A wheelchair's front castor must be tied to its armrest and to the tube behind the rider. Design that member, four a year.

Heights are from the floor, distances rearward from the castor's swivel axis.
1. At the bottom, a plug for the castor enters the member from below. The plug's shoulder is at height 158, and its body is 22.2 mm across.
2. Square rails, 25 mm, with ends shaped for a 25.4 mm round, meet it from behind at heights 175 and 518.
3. The armrest's axis is level at height 750.
4. At 626 it meets a vertical tube of 25.4 mm.
5. An arm plate is carried along the level part, which takes 400 N in mid-span.

Riders grip it when they sit down, so it needs a smooth front corner. It is wiped with disinfectant and often knocked.

One bent tube does the whole job. Two straight tubes mitred at the corner would put a weld exactly where hands grip, and it would have to be ground smooth.

The rails call for 25.4 mm outside, and the plug's 22.2 mm body fits the 22.4 mm bore that a 1.5 mm wall leaves. I check that wall as a simple beam: 400 N in the middle of 626 mm gives 63 N m. The section modulus is 636 mm³, so the stress is 98 MPa, less than half of what 304 stainless bears. Stainless needs no paint that knocks could chip.

The bend has a 40 mm centre-line radius. At 1.6 times the diameter that is tight for a thin wall, so the tube is bent on a mandrel. The lower end is cut square for the plug's shoulder. The rear end is notched to the vertical tube's 25.4 mm, which gives the weld a close joint above and below. The notch's thin tips are sawn off 7 mm short of that tube's axis. This leaves a groove on both sides, 0.5 mm wide at the bore and 1.8 mm at the outside, which the welder fills with rod.

The model, in build123d:

```python
"""Post. Front post, bent back into the arm rail and coped to the vertical tube behind the rider.

The origin is the middle of its lower end, at height 158 on the castor's swivel axis; z is up and y rearward."""

from build123d import *

TUBE_D, WALL, BEND_R = 25.4, 1.5, 40
TAPPED_T = 3
POST_Y = -303
ARM_Z = 750
REAR_Y = 323  # the vertical tube's axis; this and POST_Y count rearward from the seat's front edge
COPE = 7  # a coped tube is sawn this far from its mate's axis
PLUG_RIM = 4
CASTOR_H = 151
POST_FOOT = CASTOR_H + TAPPED_T + PLUG_RIM

rise, reach = ARM_Z - POST_FOOT, REAR_Y - POST_Y
with BuildPart() as post:
    with BuildLine() as path:
        FilletPolyline((0, 0, 0), (0, 0, rise), (0, reach - COPE, rise), radius=BEND_R)
    with BuildSketch():
        Circle(TUBE_D / 2)
        Circle(TUBE_D / 2 - WALL, mode=Mode.SUBTRACT)
    sweep(path=path.line)
    with Locations((0, reach, rise)):
        Cylinder(TUBE_D / 2, 2 * TUBE_D, mode=Mode.SUBTRACT)

result = post.part
```
